This eye ends the pull rod of a robot's spring balancer and hangs on a crank pin.

- Bearing in the eye: sealed spherical roller bearing, 90 outside, 28 wide. Its centre is the datum.
- Rod: 45 in diameter, its end face 112 from the datum, square to the pin.
- An M24 stud joins the two, 40 of it in the eye. It is drawn up to about 150 kN so that it never works loose.
- Working pull: 16 to 33 kN, changing with each arm movement.
- On one side, fixed screw heads come within 22 of the bearing's middle plane.
- The bearing must be located sideways, and goes in from one side.
- Foam dust, occasional grease.
- Quantity: 50 a year.

The screw heads allow less than 22 on one side, so the eye is 40 thick and centred on the bearing, with 2 mm to spare. Its ring has a radius of 60 round the 90 seat. At 33 kN the two sides of the ring, 1,250 mm² together, carry 26 MPa on average, low enough for a load that changes all day.

The stud decides the material. Its 150 kN hangs on an M24 thread with only 8 mm of metal on either side in the thickness, so I use 42CrMo4. The shank is 56 wide, and the thread, 46 deep, stops short of the bearing seat. Fillets of 20 lead from ring to shank.

The seat is bored 34 deep from one side and leaves a 6 mm shoulder with an 80 opening, which puts the 28 bearing in the middle. The shoulder stops the bearing one way only: the other way the N7 fit alone can come out 0.005 loose, and would let the eye creep toward the screw heads. So the seat has a groove for a 90 x 3 circlip (DIN 472) right behind the bearing, 93.5 in diameter and 3.15 wide. The circlip is bought, and goes in after the bearing from the same side. That leaves 2.85 of metal outside the groove, less than the 5.3 for a circlip's full load, but enough here, where the pull runs square to the pin. The profile is flame-cut from plate, with stock on the shank's end so that it can be faced square for the rod. 42CrMo4 can crack at an edge that is flame-cut cold, so the plate is preheated to about 300 °C and the blank cools slowly.

The part in build123d (millimetres):

```python
"""Rod eye."""

import math
from collections import namedtuple
from build123d import *

SNUG = 0.02  # off the diameter of the bearing's seat (N7)
COARSE = {3: 0.5, 4: 0.7, 5: 0.8, 6: 1, 8: 1.25, 10: 1.5, 12: 1.75, 16: 2, 20: 2.5, 24: 3}
CORE = {3: 2.5, 4: 3.3, 5: 4.2, 6: 5, 8: 6.8, 10: 8.5, 12: 10.2, 16: 14, 20: 17.5, 24: 21}
DRILL_POINT, LEAD_IN = 118, 0.8
FACING = {"+Z": Rot(0, 0, 0), "-Z": Rot(180, 0, 0), "+X": Rot(0, 90, 0), "-X": Rot(0, -90, 0), "+Y": Rot(-90, 0, 0), "-Y": Rot(90, 0, 0)}
Holes = namedtuple("Holes", "kind spots d depth pitch", defaults=[0])


def at(way, x=0, y=0, z=0):
    """A place on a face that looks that way."""
    return Pos(x, y, z) * FACING[way]


def tapped(spots, thread, depth):
    return Holes("tap", spots, thread, depth)


def bored(spot, d, depth):
    """A seat with a lead-in."""
    return Holes("bore", spot if isinstance(spot, list) else [spot], d, depth)


def outline(points, plane=Plane.XY):
    """A face in which a point's third number is the radius at that corner."""
    face = Face(Wire.make_polygon([p[:2] for p in points]))
    if face.normal_at().Z < 0:
        face = Face(Wire.make_polygon([p[:2] for p in points[::-1]]))
    for x, y, radius in (p for p in points if len(p) == 3):
        face = face.fillet_2d(radius, [face.vertices().sort_by_distance((x, y, 0))[0]])
    return plane * face


def pilot_hole(holes):
    """Diameter and full depth of the drill that goes before a tap or reamer."""
    if holes.kind == "tap":
        return holes.d - holes.pitch if holes.pitch else CORE[holes.d], holes.depth + 2 * COARSE[holes.d]
    return holes.d - (0.2 if holes.d < 13 else 0.25) * (holes.kind == "ream"), holes.depth


def hole_section(holes):
    r, depth = holes.d / 2, holes.depth
    if holes.kind == "sink":
        return [(0, 0), (r, 0), (r, -depth), (0, -depth)]
    if holes.kind == "bore":
        return [(0, 0), (r + LEAD_IN, 0), (r, -LEAD_IN), (r, -depth), (0, -depth)]
    core, end = pilot_hole(holes)
    step = [(core / 2, -depth), (core / 2, -end)] if end > depth else []
    return [(0, 1), (r, 1), (r, -depth), *step, (0, -end - core / 2 / math.tan(math.radians(DRILL_POINT / 2)))]


def cut(*patterns):
    for holes in patterns:
        tool = Solid.revolve(outline(hole_section(holes), Plane.XZ), 360, Axis.Z)
        add([spot * tool for spot in holes.spots], mode=Mode.SUBTRACT, clean=False)


CRANK_BEARING = (50, 90, 28)
CLIP_GROOVE = (93.5, 3.15)  # diameter and width, for a circlip DIN 472 90 x 3 behind the bearing
EYE_R, EYE_THICK, EYE_SHANK = 60, 40, 112
EYE_HOLES = [bored(at("-Y", y=-EYE_THICK / 2), CRANK_BEARING[1] - SNUG, (EYE_THICK + CRANK_BEARING[2]) / 2), bored(at("+Y", y=EYE_THICK / 2), 80, 15), tapped([at("-Z", z=-EYE_SHANK)], 24, 46),
             Holes("sink", [at("-Y", y=-CRANK_BEARING[2] / 2 - CLIP_GROOVE[1])], *CLIP_GROOVE)]
stock = 0

with BuildPart() as eye:
    with BuildSketch(Plane.XZ) as side:
        Circle(EYE_R)
        Rectangle(56, EYE_SHANK + stock, align=(Align.CENTER, Align.MAX))
        fillet([v for v in side.vertices() if -EYE_R < v.Y < -1], 20)
    extrude(amount=EYE_THICK / 2, both=True)
    cut(*EYE_HOLES)

result = eye.part
```
